Two gaps on a 25 mm output shaft need the same distance ring, so one carrier with two shafts uses four, or 1,200 a year. Positions are from the shaft's inner end.
- First gap, 12 to 31 mm: between the inner ring of a 6005 bearing and a gear hub 40 mm across. The shaft is ground to 25.01 mm here.
- Second gap, 240 to 259 mm: between the inner ring of a 6205 bearing and a sprocket hub. A bolt in the shaft's end can clamp this stack with up to 40 kN.
- The inner rings are 32 mm (6005) and 33.6 mm (6205) across. The ring mustn't touch seals or outer rings.
- A circlip round the second gap leaves 41 mm clear.
- It turns with the shaft and carries no torque.

Both gaps are 19 mm, so one length serves both and can't be mixed up. The outside is 32 mm, the same as the smaller inner ring: it supports the ring fully and stays off everything that stands still.

The bore is 25.2 mm. It slides freely over the 25.01 mm seat, and needs no fit because its end faces do the work.

Each edge has a 0.5 mm chamfer, so the end face runs from 26.2 to 31 mm. A 6205's inner ring is rounded by 1 mm at its bore, so contact starts at 27 mm and covers about 182 mm². The 40 kN clamp gives 220 MPa there, just below the 235 of S235.

It is turned and parted from tube, which removes little metal. Both end faces are turned, so that they are parallel and the clamp doesn't tilt the bearing.

CAD program (FreeCAD, mm):

```python
"""Shaft sleeve."""

import FreeCAD as App
import Part
from FreeCAD import Vector

EDGE = 0.5  # lead-in on seats and bores
SLEEVE_D, SLEEVE_BORE, SLEEVE_L = 32, 25.2, 19

d = SLEEVE_D
bore = SLEEVE_BORE
length = SLEEVE_L

ring = Part.makeCylinder(d / 2, length).cut(Part.makeCylinder(bore / 2, length))
rims = [e for e in ring.Edges if isinstance(e.Curve, Part.Circle)]

result = ring.makeChamfer(EDGE, rims)
Part.show(result)
```
